- Sits between a drone's flight board and the soft pads that keep rotor vibration from its gyroscope.
- Datum: centre of the board; z = 0 on top of the pads.
- Pads: four, 10 × 10 mm and 8 high, centred at (±17, ±17), sticky on both faces, 0.5 N/mm each.
- Board: 56 × 56 × 1.6 mm with 3.2 mm holes at (±22.5, ±22.5). It needs air and solder room beneath, and comes off for repair.
- Rotors turn at 86 to 133 Hz. Under a third of that vibration may reach the board.
- Board and carrier together should weigh about 30 g.
- Dry, 0 to 40 °C in flight.
- 30 a year.

Mass and pads together set the isolation: √(4 × 500 / 0.03) / 2π = 41 Hz. At 86 Hz that passes 1 / ((86/41)² − 1) = 0.29 of the vibration, just inside the limit. The plate therefore has to act as one stiff body with the board.

It is a 56 mm square, 2 mm thick, as large as the board, with a 24 mm hole in the middle where no pad sits. The pads get flat faces around it, nicked only at one corner each by the insert holes.

Four bosses, 8 mm across, lift the board by 4 mm for its solder joints. Plate and boss give 6 mm of depth, enough for a brass M3 insert, so the board can be unscrewed repeatedly.

PETG printed flat, bosses up, needs no supports.

The model, in FreeCAD:

```python
"""Carrier."""

import FreeCAD as App
import Part
from FreeCAD import Vector

SIDES = (1, -1)  # right, left


def paired(points):
    """Each place on the right, and its twin on the left."""
    return [(side * p[0], *p[1:]) for p in points for side in SIDES]


M3_INSERT = 4.0
INSERT_DEPTH = 6
LEAD_IN = 0.4
BOARD = 56
BOARD_HOLES = 45
BOARD_BOSS_D = 8
FC_BOSS_H = 4
PLATE_T = 2
BOARD_CORNERS = paired([(BOARD_HOLES / 2, BOARD_HOLES / 2), (BOARD_HOLES / 2, -BOARD_HOLES / 2)])


def insert_holes(part, places, d, depth=INSERT_DEPTH):
    """The part with holes for heat-set inserts, down each place's -Z, with a lead-in."""
    for x, y, z in places:
        part = part.cut(Part.makeCylinder(d / 2, depth, Vector(x, y, z - depth)))
        part = part.cut(Part.makeCone(d / 2, d / 2 + LEAD_IN, LEAD_IN, Vector(x, y, z - LEAD_IN)))
    return part


carrier = Part.makeBox(BOARD, BOARD, PLATE_T, Vector(-BOARD / 2, -BOARD / 2, 0))
carrier = carrier.makeFillet(5, [e for e in carrier.Edges if abs(e.BoundBox.ZLength - PLATE_T) < 0.01])
carrier = carrier.cut(Part.makeCylinder(12, PLATE_T))
bosses = [Part.makeCylinder(BOARD_BOSS_D / 2, PLATE_T + FC_BOSS_H, Vector(x, y, 0)) for x, y in BOARD_CORNERS]
carrier = carrier.multiFuse(bosses).removeSplitter()
carrier = insert_holes(carrier, [(x, y, PLATE_T + FC_BOSS_H) for x, y in BOARD_CORNERS], M3_INSERT, PLATE_T + FC_BOSS_H)

result = carrier
Part.show(result)
```
